A 420 x 150 mm pack of live fuel cells slides into an aluminium tunnel, 540 long, and is held at its four corners. This is the piece for one corner; 4,000 a year. Origin: the pack's corner, u along the wide side, v along the short one.
- Pack corner radius 8; it needs about 0.3 of play to slide while it is stacked and clamped.
- The tunnel's milled mouths, 30 long at each end, lie 6.5 outside the pack in u and 4.5 in v, corner radius 16.5. Between them the cast wall is 1.5 further out.
- Insulating sheets, 0.5 thick, lie against the pack's sides. They end 20 from the corner in u and 10 in v, and their edges must be covered.
- It insulates 300 V and shares the weight of a 40 kg pack.
- Cells enter from the end and must not catch.

A constant section, half a metre long, that insulates and stays straight: that is a pultrusion. Glass polyester, sawn to length, needs no other forming.

The section is an angle that fills the space between pack and mouth. It leaves 0.3 to the pack and 0.05 to the mouth for glue, so the walls are 6.15 thick beside the pack and 4.15 above or below it. The milled mouths locate the rail; dabs of epoxy bridge the wider gap along the rough casting.

The legs reach 32 along the wide side and 16 along the short one. That laps 12 and 6 over the insulating sheets, whose edges lie in shallow steps, 0.5 deep.

Each end is sawn with a compound 45 degree mitre. The rail's back is longest, 0.5 short of the tunnel's end, and the inner faces slope away from it, so a cell that enters slightly off is led in. Both ends are alike, so the same rail turns round to fit all four corners.

CAD program (OpenSCAD, mm):

```openscad
// Corner rail. It guides a corner of the pack, and laps over the edges of two insulating sheets. Its slanted ends lead the cells in. The pack's corner is the origin.

$fn = 96;

CASE_L = 540;
// the tunnel for the pack
ROOM_W = 436;
ROOM_H = 162;
ROOM_R = 18;
MOUTH_PAD = 1.5;
MOUTH_W = ROOM_W - 2 * MOUTH_PAD;
MOUTH_H = ROOM_H - 2 * MOUTH_PAD;
MOUTH_R = ROOM_R - MOUTH_PAD;
CELL_W = 420;
CELL_H = 150;
CELL_R = 8;
RAIL_LEG_U = 32;
RAIL_LEG_V = 16;
RAIL_PLAY = 0.3;
RAIL_END_PLAY = 0.5;
RAIL_GLUE = 0.05;
RAIL_LEAD = 45;
WRAP_T = 0.5;
WRAP_W = 380;
WRAP_H = 130;

// The saw's slanted cuts pass through this point of the rail's back, which stands out furthest.
tip_inset = MOUTH_R - (MOUTH_R - RAIL_GLUE) * sqrt(0.5);
rail_tip = [(MOUTH_W - CELL_W) / 2 - tip_inset, (MOUTH_H - CELL_H) / 2 - tip_inset];

slope = tan(RAIL_LEAD);

module rounded_rectangle(w, h, r) {
    hull()
        for (x = [-1, 1], y = [-1, 1])
            translate([x * (w / 2 - r), y * (h / 2 - r)])
                circle(r);
}

module profile() {
    difference() {
        intersection() {
            translate([-RAIL_LEG_U, -RAIL_LEG_V])
                square([2 * RAIL_LEG_U, 2 * RAIL_LEG_V]);
            translate([-CELL_W / 2, -CELL_H / 2])
                rounded_rectangle(MOUTH_W - 2 * RAIL_GLUE, MOUTH_H - 2 * RAIL_GLUE, MOUTH_R - RAIL_GLUE);
        }
        translate([-CELL_W / 2, -CELL_H / 2]) {
            rounded_rectangle(CELL_W + 2 * RAIL_PLAY, CELL_H + 2 * RAIL_PLAY, CELL_R - 1);
            square([WRAP_W + 2 * RAIL_PLAY, CELL_H + 2 * (WRAP_T + RAIL_PLAY)], center = true);
            square([CELL_W + 2 * (WRAP_T + RAIL_PLAY), WRAP_H + 2 * RAIL_PLAY], center = true);
        }
    }
}

module end_cut() {
    size = 4 * RAIL_LEG_U;
    translate([rail_tip[0], rail_tip[1], CASE_L / 2 - RAIL_END_PLAY])
        rotate([0, atan(slope * sqrt(2)), 225])
            translate([-size / 2, -size / 2, 0])
                cube(size);
}

difference() {
    linear_extrude(CASE_L, center = true)
        profile();
    end_cut();
    mirror([0, 0, 1])
        end_cut();
}
```
